Design the housing of a robot joint. It holds a drive and carries the next link at right angles. z runs along the drive from its output face, and x toward the next link, where angles about z begin.

- Drive: the turning flange is 110 mm across; its lip seal is 114 mm outside and 3 mm wide, from z = 0.7. A 91.9 mm pilot centres the drive from z = 49 to 54. Eight M4 screws on a 100 mm circle, at 15° either side of each quarter, come from the far end. Two 3 mm dowels at 45° and 225° end at z = 52.
- Next link: face 65 mm from the axis, centred at z = 73; spigot 94.9 x 2.5 mm; on a 102 mm circle, twelve M4 at 15° + 30°k, entering 7 mm, and a 3 mm dowel at 0°, which is the z direction. Wires pass through to it.
- Lid: 113.1 mm across, with feet 2.2 mm deep at its screws, four M2.5 at 45° + 90°k on a 106.6 mm circle, closing at z = 133.5. The drive's circuit board is notched at these angles for the screw bosses.
- Neighbouring links are 116 mm across.
- Alignment ticks, which meet the neighbours' ticks when the encoders are set: at the output mouth opposite the next link, and at the port's face on the +y side.
- Torque 150 Nm. IP54. 6,000 a year.

Six thousand a year, with a freely curved outside and three open mouths, suits die casting in A380. Three slides form the rooms, with 1.1° of draft. The mouths are then milled, with 0.5 mm of stock on their faces.

Barrel and port are both 116 mm across, flush with the links, and flow into each other. Around the output flange the bore is 110.8 mm, leaving a 2.6 mm wall. At the lip seal only 1.0 mm remains, and 0.65 mm at the alignment tick, so the mouth must be handled with care before assembly.

A web from z = 49 to 54 carries the drive. Its 92 mm bore takes the pilot, and eight screws pass through it, each loaded with 150 / (8 × 0.05) = 375 N. Ribs along the rear wall end in the lid's screw bosses. Inside the port, lobes give metal for the twelve threads only where it is needed. A window behind the port lets the wires through.

The model, in CadQuery:

```python
"""Large housing."""

from math import asin, atan2, cos, hypot, pi, radians, sin, sqrt, tan
import cadquery as cq

SEAM = 0.5  # the turning gap at each joint
LEAD = 0.5
PITCH = {2.5: 0.45, 4: 0.7}
CLEAR = {4: 4.5}
DOWEL_D = 3
DOWEL_L = 6
DOWEL_SEAT = 2.97

radius = 58
port = 65  # the axis to the port's face
port_z = 73
end = 133.5
blend = 14  # half the width of the blend on the flanks
rim_circle = 53.3
# inside of the housing
room_r = 55.5
rib_blend = 2
port_floor = 30
web = (49, 54)
pilot_r = 46
mount_circle = 50
mount_angles = (15, 75, 105, 165, 195, 255, 285, 345)
dowel_angles = (45, 225)
dowel_depth = 3.5
# output flange
flange_r = 55
spigot_r = 47.5
spigot_h = 2.5
bolt = 4
bolts = 12
bolt_circle = 51
bolt_start = 15
bolt_grip = 7
clock_angle = 0

NOSE_GAP = 0.4
GAP_SEAL_T, GAP_SEAL_W, GAP_SEAL_Z = 2, 3, 0.7
LID_SEAT = 2.2
RIM_SCREW = 2.5
BOSS_R = 2.6
PORT_WALL = 4.2
DRAFT = 1.1
DIE_STOCK = 0.5
MARK_D, MARK_L, MARK_OUT = 1.5, 2.5, 0.4  # ticks beside the seams; each pair meets in the pose in which the encoders are set


def spaced(count, start=0):
    return [start + 360 * k / count for k in range(count)]


def level(z):
    return cq.Plane((0, 0, z), (1, 0, 0), (0, 0, 1))


def port_frame(offset=0):
    """A housing's port face, which is the output face of the next drive."""
    return cq.Plane((port + offset, 0, port_z), (0, 0, 1), (1, 0, 0))


def holes(frame, r, angles, d, depth):
    """Cylinders on a bolt circle; a negative depth goes down from the frame."""
    places = [(r * cos(radians(a)), r * sin(radians(a))) for a in angles]
    return cq.Workplane(frame).pushPoints(places).circle(d / 2).extrude(depth)


def tapped(frame, r, angles, d, depth):
    """Threads with the deeper holes that their taps need."""
    pitch = PITCH[d]
    thread = holes(frame, r, angles, d, -depth)
    return thread.union(holes(frame, r, angles, d - pitch, -depth - 1.6 * pitch))


def bezier(points, t):
    a, b, c, d = points
    return a * (1 - t) ** 3 + b * (3 * t * (1 - t) ** 2) + c * (3 * t * t * (1 - t)) + d * t**3


def tee_skin():
    """Outside of a housing: a barrel, and a port of the same diameter that flows out of it."""
    r, count, rows = radius, 96, []
    for k in range(count):
        c, s = -sin(2 * pi * k / count), cos(2 * pi * k / count)
        wrap = asin(sin(radians(75)) * s) * 88 / 75
        on_barrel = cq.Vector(r * cos(wrap), r * sin(wrap), port_z + (r + 3 - c + 1.3 * blend * s * s) * c)
        on_port = cq.Vector(hypot((r + 4) * c, 2.2 * blend * s), r * s, port_z + r * c)
        chord = on_port - on_barrel
        leave, arrive = (
            (chord - n * chord.dot(n)).normalized() * (0.38 * chord.Length)
            for n in (cq.Vector(cos(wrap), sin(wrap), 0), cq.Vector(0, s, c))
        )
        rows.append((on_barrel, on_barrel + leave, on_port - arrive, on_port))

    def loop(points):
        edge = cq.Edge.makeSpline(points, periodic=True, parameters=list(range(count + 1)))
        return cq.Wire.assembleEdges([edge])

    def sides(wires, ruled=False):
        return [f for f in cq.Solid.makeLoft(wires, ruled).Faces() if f.geomType() == "BSPLINE"]

    loops = [loop([bezier(row, k / 5) for row in rows]) for k in range(6)]
    mouth = loop([cq.Vector(port, row[3].y, row[3].z) for row in rows])
    barrel = cq.Solid.makeCylinder(r, end - SEAM, cq.Vector(0, 0, SEAM)).rotate(
        cq.Vector(0, 0, 0), cq.Vector(0, 0, 1), 180
    )
    wall = [f for f in barrel.Faces() if f.geomType() == "CYLINDER"][0].addHole(loops[0])
    ends = [f for f in barrel.Faces() if f.geomType() == "PLANE"]
    faces = [wall, *sides(loops), *sides([loops[-1], mouth], True), cq.Face.makeFromWires(mouth), *ends]
    return cq.Workplane(obj=cq.Solid.makeSolid(cq.Shell.makeShell(faces)))


def lobed(frame, r, circle, lobe, angles, blend):
    """Outline of a round room with ribs along its wall, which end in screw bosses."""
    reach = sqrt((r - blend) ** 2 - (lobe + blend) ** 2)  # where the ribs' flanks run into their blends
    tip = atan2(lobe + blend, reach)
    turn = (tip - pi / 2) / 2
    mid = (reach + blend * cos(turn), lobe + blend + blend * sin(turn))
    foot = (r * cos(tip), r * sin(tip))

    def at(x, y, angle):
        c, s = cos(radians(angle)), sin(radians(angle))
        return x * c - y * s, x * s + y * c

    outline = cq.Workplane(frame).moveTo(*at(foot[0], -foot[1], angles[0]))
    for a, b in zip(angles, [*angles[1:], angles[0] + 360]):
        outline = (
            outline.threePointArc(at(mid[0], -mid[1], a), at(reach, -lobe, a))
            .lineTo(*at(circle, -lobe, a))
            .threePointArc(at(circle - lobe, 0, a), at(circle, lobe, a))
            .lineTo(*at(reach, lobe, a))
            .threePointArc(at(*mid, a), at(*foot, a))
            .threePointArc(at(r, 0, (a + b) / 2), at(foot[0], -foot[1], b))
        )
    return outline.close().val()


def lobed_room(mouth, floor, depth, r, circle, lobe, angles, blend):
    """Such a room, drafted from its mouth to its floor."""
    inset = depth * tan(radians(DRAFT))
    outlines = [
        lobed(mouth, r, circle, lobe, angles, blend),
        lobed(floor, r - inset, circle, lobe + inset, angles, blend - inset),
    ]
    return cq.Workplane(obj=cq.Solid.makeLoft(outlines, True))


def rear_room():
    """What the core from the lid end leaves hollow."""
    top = end + DIE_STOCK
    return lobed_room(level(top), level(web[1]), top - web[1], room_r, rim_circle, BOSS_R, spaced(4, 45), rib_blend)


def port_room():
    """What the core from the port leaves hollow."""
    depth = port + DIE_STOCK - port_floor
    angles = sorted([*spaced(bolts, bolt_start), clock_angle])
    room = lobed_room(
        port_frame(DIE_STOCK), port_frame(port_floor - port), depth, radius - PORT_WALL, bolt_circle, bolt - 0.1, angles, 1
    )
    return room.cut(cq.Workplane("XY").circle(radius).extrude(end))  # the barrel runs on under the port


def cable_window():
    window = (web[1] + 4, port_z + 0.62 * radius)
    width, height, corner = 0.7 * radius, window[1] - window[0], 0.3 * radius
    depth = port - port_floor
    inset = depth * tan(radians(3 * DRAFT))
    outer = cq.Sketch().rect(width, height).vertices().fillet(corner)
    inner = cq.Sketch().rect(width - 2 * inset, height - 2 * inset).vertices().fillet(corner - inset)
    return (
        cq.Workplane("YZ", origin=(port, 0, sum(window) / 2))
        .placeSketch(outer, inner.moved(cq.Location(cq.Vector(0, 0, -depth))))
        .loft(ruled=True)
    )


def make_housing():
    nose = flange_r + NOSE_GAP
    # the seat for the lip seal that runs on the output flange
    seat, floor = flange_r + GAP_SEAL_T, GAP_SEAL_Z + GAP_SEAL_W
    bores = (
        cq.Workplane("XZ")
        .polyline(
            [
                (0, SEAM),
                (seat + 0.3, SEAM),
                (seat, SEAM + 0.3),
                (seat, floor),
                (nose, floor),
                (nose, web[0]),
                (pilot_r, web[0]),
                (pilot_r, web[1]),
                (0, web[1]),
            ]
        )
        .close()
        .revolve(360, (0, 0, 0), (0, 1, 0))
    )
    lid_seat = cq.Workplane("XY", origin=(0, 0, end - LID_SEAT)).circle(radius - 1.2).extrude(LID_SEAT)
    # the pilot in the port's face, for the output's spigot
    port_seat = (
        cq.Workplane("XZ", origin=(port, 0, port_z))
        .polyline([(-spigot_h - 1, 0), (-spigot_h - 1, spigot_r), (-LEAD, spigot_r), (0, spigot_r + LEAD), (0, 0)])
        .close()
        .revolve(360, (0, 0, 0), (1, 0, 0))
    )
    housing = (
        tee_skin()
        .cut(rear_room())
        .cut(port_room())
        .cut(cable_window())
        .cut(bores)
        .cut(lid_seat)
        .cut(port_seat)
    )

    face = port_frame()
    return (
        housing
        # output threads
        .cut(tapped(face, bolt_circle, spaced(bolts, bolt_start), bolt, bolt_grip + 1.5 * PITCH[bolt]))
        # dowel hole
        .cut(holes(face, bolt_circle, [clock_angle], DOWEL_SEAT, -DOWEL_L / 2))
        .cut(holes(face, bolt_circle, [clock_angle], round(DOWEL_SEAT - 0.2, 1), -DOWEL_L / 2 - 0.6))
        # drive screws
        .cut(holes(level(web[0]), mount_circle, mount_angles, CLEAR[bolt], web[1] - web[0]))
        # drive dowels
        .cut(holes(level(web[0]), mount_circle, dowel_angles, DOWEL_D + 0.1, dowel_depth))
        # rim threads
        .cut(tapped(level(end - LID_SEAT), rim_circle, spaced(4, 45), RIM_SCREW, 5.5))
        # mastering ticks
        .cut(holes(level(SEAM), radius + MARK_OUT, [180], MARK_D, MARK_L))
        .cut(holes(face, radius + MARK_OUT, [270], MARK_D, -MARK_L))
    )


result = make_housing()
```
